This piece holds the left side of a racing quadcopter's nose camera and one end of its control antenna. It mounts on a standoff 5 mm across and 25 mm high. The foot of the standoff's axis is the datum.

- Camera: its side face is 4 mm inboard. An M2 thread in that face, 7.5 mm forward and 14.3 mm up, is the pivot. The camera's back is 7 mm behind it. It must tilt from level to 45 degrees up, stop at both ends and stay where it is set.
- Antenna: a soft crosswise tube, 4 mm across, 15.5 mm forward and 4.8 mm below the foot.
- The arm fills the space from 1.5 to 5.5 mm below the foot, up to 7 mm forward.
- A propeller of 51 mm radius turns 44 mm outboard and 40 mm forward, from 19 mm up.

A crash loads the pivot with about 1.5 N and knocks the nose. Outdoor use; 300 a year.

The nose takes the knocks, so the piece should give and spring back: TPU of 95 Shore A, injection-moulded. The sleeve's bore and the pivot hole lie at right angles, so the tool needs a slide.

The sleeve's bore is 4.8 mm, stretched over the 5 mm standoff along its full 25 mm, so it needs no screw. A flat ear reaches forward beside the camera. It is 2.4 mm thick at the root and thins to about 1.3 mm at the nose, where the blade tips pass.

The pivot's 2.2 mm hole has a 5.5 mm sink that leaves 1.5 mm of wall for a washer to squeeze. Friction there holds the tilt. A lug behind the camera meets its back at 0 and at 45 degrees.

A strut runs down ahead of the arm to an open clip. Its 3.8 mm bore grips the 4 mm tube, which is pushed in from the front through a 1.5 mm mouth with round lips.

The part in CadQuery (millimetres):

```python
"""Left cheek."""

import math
import cadquery as cq

ARM_T = 4
BOTTOM_T = 2
GUARD_T = 1.5
PAD_T = 3
POST_X = 13.5
POST_Y = 23.5
POST_L = 25
M2_CLEAR = 2.2
Z_BOTTOM = PAD_T  # heights and outlines count from the aircraft's middle, at the underside of its battery pad: 23.5 behind the foot and 10.5 below it
Z_ARM = Z_BOTTOM + BOTTOM_T
Z_GUARD = Z_ARM + ARM_T
Z_POST = Z_GUARD + GUARD_T
CAMERA_Y = -31
CAMERA_Z = 24.8
TILT_MOST = 45
CAMERA_W = 19
CAMERA_BACK = 7
SLEEVE_D, SLEEVE_BORE, SLEEVE_L, SLEEVE_LEAD = 7.9, 4.8, POST_L, 0.4  # the soft sleeves are stretched over the standoffs
EAR_T, EAR_ROOT, EAR_TAPER, EAR_ROUND = 2.4, -5.4, 4.5, 0.6  # the ear thins toward the nose, where the blade tips pass
EAR_WALL = 1.5
EAR_SINK_D = 5.5
STOP_T, STOP_L = 3, 4.2  # lug behind the camera: its back meets it at both ends of the tilt
EAR_EDGE = [(-27, 34.6), (-34, 34.1), (-39.6, 30.8), (-43.2, 25.4), (-42.2, 19), (-37, 14.9), (-27, 15.4)]
EAR_WINDOWS = [(-37.2, 28.6, -20), (-37.8, 20.4, 20)]
EAR_WINDOW_L, EAR_WINDOW_W = 4.4, 2.2
STRUT_IN, STRUT_W = 12.5, 4
STRUT_BACK = [(-25, 15.2), (-29, 14), (-33.4, 11.5), (-38.2, 8.9)]
STRUT_BELLY = [(-36.2, 4.8), (-32.8, 7.4), (-31.6, 9.5), (-29.5, Z_POST), (-25, Z_POST)]
DIPOLE_Y, DIPOLE_Z = -39, 5.7
CLIP_D, CLIP_BORE, CLIP_MOUTH, CLIP_LIP = 7.2, 3.8, 1.6, 1.8  # the dipole is pushed in from the front, between the round lips


def lathe(points):
    """A section in r and z, to be revolved about z."""
    return cq.Workplane("XZ").polyline(points).close()


def sleeve_bore():
    r = SLEEVE_BORE / 2
    section = lathe([(0, 0), (r + SLEEVE_LEAD, 0), (r, SLEEVE_LEAD), (r, SLEEVE_L), (0, SLEEVE_L)])
    return section.revolve(360, (0, 0), (0, 1))


def flank(x):
    return cq.Workplane("YZ", origin=(x, POST_Y, -Z_POST))


def polar(r, angle):
    return cq.Vector(r * math.cos(math.radians(angle)), r * math.sin(math.radians(angle)), 0)


inner = CAMERA_W / 2 - POST_X

# ear
taper = cq.Plane(origin=(inner + EAR_T, EAR_ROOT, 0), xDir=(0, 0, 1), normal=polar(1, -EAR_TAPER))
ear = (
    flank(inner)
    .spline(EAR_EDGE)
    .close()
    .extrude(2 * EAR_T)
    .cut(cq.Workplane(taper).rect(100, 100).extrude(20))
    .faces(">X")
    .edges("<Y")
    .fillet(EAR_ROUND)
)

# fairing from sleeve to ear
flare, crease = polar(SLEEVE_D / 2 - 0.02, -55), cq.Vector(STRUT_IN - POST_X, EAR_ROOT, 0)
sweep = cq.Edge.makeTangentArc(flare, polar(1, -55 - 82), crease)
fairing = (
    cq.Workplane("XY")
    .moveTo(flare.x, flare.y)
    .threePointArc(sweep.positionAt(0.5), crease)
    .lineTo(inner, EAR_ROOT)
    .lineTo(inner, 1)
    .lineTo(0, 1)
    .close()
    .extrude(SLEEVE_L)
)
sleeve = cq.Workplane("XY").circle(SLEEVE_D / 2).extrude(SLEEVE_L).union(fairing)

# camera stop
reach = CAMERA_BACK + 0.05
apex_y, apex_z = CAMERA_Y + reach, CAMERA_Z - reach * math.tan(math.radians(TILT_MOST / 2))
raised = polar(STOP_L, 90 - TILT_MOST)
stop = (
    flank(inner - STOP_T)
    .polyline([
        (apex_y, apex_z),
        (apex_y, apex_z - STOP_L),
        (apex_y + raised.x, apex_z - STOP_L),
        (apex_y + raised.x, apex_z + raised.y),
    ])
    .close()
    .extrude(STOP_T - inner)
    .edges("|X")
    .fillet(0.4)
)

cheek = ear.union(sleeve).union(stop)
for y, z, angle in EAR_WINDOWS:
    cheek = cheek.cut(
        flank(inner).center(y, z).slot2D(EAR_WINDOW_L, EAR_WINDOW_W, angle).extrude(EAR_T, both=True)
    )

# strut and dipole clip
clip = flank(STRUT_IN - POST_X).center(DIPOLE_Y, DIPOLE_Z)
lips = [(-CLIP_D / 2 + 0.6, way * ((CLIP_MOUTH + CLIP_LIP) / 2 - 0.05)) for way in (1, -1)]
strut = (
    flank(STRUT_IN - POST_X)
    .spline(STRUT_BACK)
    .polyline(STRUT_BELLY, includeCurrent=True)
    .close()
    .extrude(STRUT_W)
    .union(clip.circle(CLIP_D / 2).extrude(STRUT_W))
    .cut(flank(STRUT_IN - POST_X).center(DIPOLE_Y, DIPOLE_Z).circle(CLIP_BORE / 2).extrude(STRUT_W))
    .cut(
        flank(STRUT_IN - POST_X)
        .center(DIPOLE_Y - CLIP_D / 2, DIPOLE_Z)
        .rect(CLIP_D, CLIP_MOUTH)
        .extrude(STRUT_W)
    )
    .union(
        flank(STRUT_IN - POST_X)
        .center(DIPOLE_Y, DIPOLE_Z)
        .pushPoints(lips)
        .circle(CLIP_LIP / 2)
        .extrude(STRUT_W)
    )
)

# sleeve bore and camera screw
screw = flank(inner + EAR_WALL).center(CAMERA_Y, CAMERA_Z).circle(M2_CLEAR / 2).extrude(EAR_T, both=True)
sink = flank(inner + EAR_WALL).center(CAMERA_Y, CAMERA_Z).circle(EAR_SINK_D / 2).extrude(SLEEVE_D)
result = cheek.union(strut).cut(sleeve_bore()).cut(screw).cut(sink)
```
